A motor drive board in a robot joint loses up to 7 W in two rows of transistors. This part takes the heat down to the aluminium motor cover. Distances count from the joint's axis, heights from the cover.

- Board underside at 26.6. The hot strips are 8 mm wide, centred 15 and 31 mm out. Soft thermal pads, 5 W/mK and 1 mm when squeezed, lie between.
- Solder legs stick down between the strips. Keep 22 to 27 mm out free for them, 4 mm down from the board.
- Two M3 threads in the cover, 38.2 mm out and 9 mm apart. Strips, legs and threads are centred on a line 4.2 mm beside the axis.
- Keep clear of a turning disc (Ø35, height 19 to 20.3) with a Ø20 hub, and of a lower board (Ø56, height 16 to 17.6).
- Posts, and the lower board's lugs that run out to them, leave 18.8 mm of width about that line, 29 mm out; screw heads begin 46 mm out.
- Board underside at most 25 K above the cover.
- 3,000 a year.

Seen from the side, every obstacle can be cleared by one constant section. So I extrude the profile in 6063, saw it into 18 mm lengths and drill two holes. A year's need is under 60 m of bar before saw cuts, and milling each piece would cost more.

The wall is 6 mm thick and stands 29 to 35 mm out, 1 mm clear of the lower board's round edge and 0.4 mm clear of the nearer lug. Carrying all 7 W down 22 mm costs 7 x 0.022 / (200 x 0.000108), about 7 K. Each pad adds about 5 K, so the 25 K leave room for the shelf and the joints.

The shelf's top is at 25.6 and reaches in to 11 mm. Its tip is only 4 mm thick, to pass 1.3 mm above the turning disc. Further out it deepens to 7 mm, and a channel 5 mm wide and 3 mm deep clears the solder legs. The foot is 4 mm thick and runs out to 42 mm, with two Ø3.4 holes.

CAD program (build123d, mm):

```python
"""Heat spreader. The joint's axis is z, the cover's face is z = 0, and outward is -Y."""

from build123d import *

class Sizes:
    """A set of named sizes."""

    def __init__(self, **sizes):
        vars(self).update(sizes)


CLEAR = {3: 3.4, 4: 4.5, 5: 5.5}
LOW_POST = 16
HIGH_POST = 9
BOARD = 1.6
ENCODER_BOARD_AT = LOW_POST
DRIVE_BOARD_AT = ENCODER_BOARD_AT + BOARD + HIGH_POST
LARGE_BOARD = Sizes(name="Large drive board", r=46, bay=39, sockets={"J1": (-5, 15, 0), "J2": (-15, 0, 90), "J3": (19, 16, 0), "J4": (20, 1, 90), "J5": (4.2, -24, 0), "J6": (-28, 17, 0), "J8": (-20, -15, 0), "J9": (32, 2, 90)})
GAP_PAD = Sizes(width=8, free=1.5, fitted=1)
SPREADER = Sizes(x=LARGE_BOARD.sockets["J5"][0], length=18, tip=11, wall=(29, 35), toe=42, foot=4, shelf=4, channel=(22, 3), screws=(4.5, 38.2), corner=0.4)
SPREADER.top = DRIVE_BOARD_AT - GAP_PAD.fitted
SPREADER.pads = (SPREADER.tip + GAP_PAD.width / 2, SPREADER.wall[1] - GAP_PAD.width / 2)
SPREADER_SCREWS = [(SPREADER.x + side * SPREADER.screws[0], -SPREADER.screws[1]) for side in (-1, 1)]


def spreader_section():
    """Foot, wall and shelf, in y and z. The shelf dips under the solder legs, and rises over the turning disc."""
    s, (inner, outer), (near, depth) = SPREADER, SPREADER.wall, SPREADER.channel
    far, under, knee = outer - GAP_PAD.width, s.top - s.shelf, s.tip + GAP_PAD.width
    return [(-y, z) for y, z in [(inner, 0), (s.toe, 0), (s.toe, s.foot), (outer, s.foot), (outer, s.top), (far, s.top), (far, s.top - depth), (near, s.top - depth), (near, s.top),
                                 (s.tip, s.top), (s.tip, under), (knee, under), (knee, under - depth), (inner, under - depth)]]


with BuildPart() as spreader:
    with BuildSketch(Plane.YZ.offset(SPREADER.x)) as section:
        Polygon(*reversed(spreader_section()), align=None)
        fillet(section.vertices(), SPREADER.corner)
    extrude(amount=SPREADER.length / 2, both=True)
    with Locations(SPREADER_SCREWS):
        Hole(CLEAR[3] / 2)

result = spreader.part
```
